This part carries heat between Peltier modules and the 96 tubes of a PCR plate, between 4 and 100 °C.
- Tubes: 8 x 12 at 9 mm pitch, 6 mm diameter, tapering at 17° over their lowest 11 mm. They should sit 10 mm deep and touch on the taper.
- All wells within 0.5 °C; ramps average at least 0.93 °C/s.
- Six modules, 35 x 35 mm, lie below at x = ±18, y = 0 and ±36 mm from the centre. An M3 screw through each one's middle pulls down with 1.2 kN and enters by 6.2 mm.
- A thermistor and a thermal fuse, 10 x 2 x 2 mm each, sit under the middle wells; 0.7 mm leads go out at the left.
- A frame surrounds it: 80 x 116 mm inside up to 3.3 mm above the modules, 73.7 x 109.7 mm above that. A foam gasket, 1.3 mm when squeezed, seals under this step.
- 500 a year.

Fast ramps ask for little metal, even temperature for good conduction. I mill the block from solid 6061.

It is 73 x 109 x 14 mm. The wells are 17° cones, 5.7 mm at the mouth and 10.5 mm deep. A tube wedges on its taper after 10 mm, with 0.5 mm free under its tip; if the tip touched first, the walls would lose contact.

Between the wells are 71 blind holes, 5.4 mm wide and 11.5 mm deep. They take out 50 g and leave about 215 g, or 193 J/°C. The required ramp then needs 193 x 0.93 = 180 W before losses.

Six of the places between wells stay solid and hold the M3 threads, 7.5 mm deep from below. Each module is thus pressed at its own middle.

The two probes lie in slots 2.1 mm deep in the underside, 1.4 mm below the middle wells, with grooves for their leads. A flange 79 x 115 mm and 2 mm thick carries the gasket.

CAD program (CadQuery, mm):

```python
"""Sample block."""

from math import radians, tan
import cadquery as cq

PITCH, COLUMNS, ROWS = 9, 12, 8
CONE = 17
BLOCK, BLOCK_BASE, BLOCK_H, FLANGE_T, BLOCK_THREAD, WELL_D, WELL_DEPTH = (73, 109), (79, 115), 14, 2, (3, 7.5), 5.7, 10.5
TAPER = tan(radians(CONE / 2))
PELTIER_X = (-18, 18)
PELTIER_Y = (-36, 0, 36)
STACK_SCREWS = [(x, y) for x in PELTIER_X for y in PELTIER_Y]
LIGHTENING = (5.4, 11.5)
THREAD = {3: 0.5, 4: 0.7, 5: 0.8, 6: 1, 8: 1}


def pins(plane, points, d, depth):
    """Cutters for holes, extruded by depth along the normal of plane."""
    return cq.Workplane(plane).pushPoints(points).circle(d / 2).extrude(depth)


def tapped(plane, points, d, depth):
    """Cutters for blind threads, drilled three pitches deeper."""
    return pins(plane, points, d, depth).union(pins(plane, points, d - THREAD[d], depth + 3 * THREAD[d]))


def grid(rows, columns):
    return [(PITCH * (i - (rows - 1) / 2), PITCH * (j - (columns - 1) / 2)) for i in range(rows) for j in range(columns)]


def plate(size, height):
    return cq.Workplane("XY").box(*size, height, centered=(True, True, False)).edges("|Z").fillet(3)


WELLS = grid(ROWS, COLUMNS)
PROBES = (PITCH / 2, -PITCH / 2)
PROBE_BED = (14, 2.5, 2.1)
TAIL_BED = (1.5, 1)

block = plate(BLOCK_BASE, FLANGE_T).union(plate(BLOCK, BLOCK_H))

# holes for 0.2 ml tubes
well = cq.Solid.makeCone(WELL_D / 2 - WELL_DEPTH * TAPER, WELL_D / 2, WELL_DEPTH)
block = block.cut(
    cq.Workplane("XY", origin=(0, 0, BLOCK_H - WELL_DEPTH))
    .pushPoints(WELLS)
    .eachpoint(lambda loc: well.moved(loc), useLocalCoordinates=True)
)

lightening_points = [p for p in grid(ROWS - 1, COLUMNS - 1) if p not in STACK_SCREWS]
block = block.cut(pins(cq.Plane.XY((0, 0, BLOCK_H - LIGHTENING[1])), lightening_points, *LIGHTENING))
block = block.cut(tapped(cq.Plane.XY(), STACK_SCREWS, *BLOCK_THREAD))

# the probes lie under the middle wells
block = block.cut(
    cq.Workplane("XY").pushPoints([(0, y) for y in PROBES]).slot2D(*PROBE_BED[:2]).extrude(PROBE_BED[2])
)
block = block.cut(
    cq.Workplane("XY")
    .pushPoints([(-BLOCK_BASE[0], y) for y in PROBES])
    .box(BLOCK_BASE[0], *TAIL_BED, centered=(False, True, False))
)

result = block
```
